At the foot of a circuit breaker's moving contact, this part links the hollow drive tube to the fork of the insulating rod below, holds a guide disc against the tube, and turns the hot gas that comes down the tube out through its side vents. Measured from the disc's lower face, the fork's 16 mm pin lies 34 mm below, in a slot 16.4 mm wide whose cheeks reach 18 mm above the pin; the disc is 12 mm thick with a 31 mm bore, and the tube has a 20 mm bore, which may be opened out over its last 30 mm, and 14 mm vents centred 44 and 62 mm up. It carries 2 kN either way while the rod tilts by half a degree, in SF6 with arc products, and 1200 are needed a year.

One turned piece of 42CrMo4 does all three jobs. It is nickel plated against the arc's products.

The eye is 16 mm thick, which leaves 0.2 mm to each cheek of the fork. On the 16 mm pin the pressure is 2000 N / (16 × 16 mm²) = 8 MPa. The flats end 10 mm below the disc, 6 mm clear of the cheeks' tips, so the fork can tilt.

Above them stays a full 35 mm collar. It overlaps the disc's 31 mm bore by 2 mm all round and clamps the disc as the M24 × 1.5 thread is tightened. A fine thread leaves more core in the steel than a coarse one.

Beyond the thread a 19.4 mm plug fills the tube's bore up to 36 mm, just under the lower vent's edge at 37 mm, which shields the thread from the hot gas. From there a cone rises to 47 mm and turns the stream sideways into the lower vent.

The part in CadQuery (millimetres):

```python
"""Tube eye. It screws into the tube; its cone turns the hot gas out through the side vents."""

import cadquery as cq

FINE_PITCH = 1.5
TUBE_BORE = 20
EYE_DROP = 34
EYE_D = 35
EYE_COLLAR = 10
EYE_THREAD = 24
EYE_THREAD_L = 25
LEVER_T = 16
PIN_D = 16


def male_thread(size, pitch, tip, shoulder):
    """The outline of a turned thread, from its chamfered tip through the relief to the shoulder."""
    step, r, root = pitch if shoulder > tip else -pitch, size / 2, size / 2 - 0.75 * pitch
    return [(root, tip), (r, tip + 0.75 * step), (r, shoulder - 2 * step), (root, shoulder - 2 * step), (root, shoulder)]


end, plug = -EYE_DROP - 17, TUBE_BORE / 2 - 0.3

# Half the section, as (radius, z)
part = (
    cq.Workplane("XZ")
    .moveTo(0, end)
    .lineTo(EYE_D / 2 - 12, end)
    .tangentArcPoint((EYE_D / 2, end + 12), relative=False)
    .lineTo(EYE_D / 2, 0)
    .polyline(male_thread(EYE_THREAD, FINE_PITCH, EYE_THREAD_L, 0)[::-1], includeCurrent=True)
    .lineTo(plug, EYE_THREAD_L)
    .lineTo(plug, 36)
    .lineTo(1, 47)
    .lineTo(0, 47)
    .close()
    .revolve(360, (0, 0, 0), (0, 1, 0))
)

# Flats on both sides of the eye, below the collar
flat_depth = EYE_D - LEVER_T / 2
flat_y = (EYE_D + LEVER_T / 2) / 2
flats = (
    cq.Workplane("XY", origin=(0, 0, end))
    .pushPoints([(0, -flat_y), (0, flat_y)])
    .rect(EYE_D, flat_depth)
    .extrude(-EYE_COLLAR - end)
)

# Pin hole through the eye
pin = (
    cq.Workplane("XZ", origin=(0, 0, -EYE_DROP))
    .circle(PIN_D / 2)
    .extrude(LEVER_T / 2, both=True)
)

result = part.cut(flats).cut(pin)
```
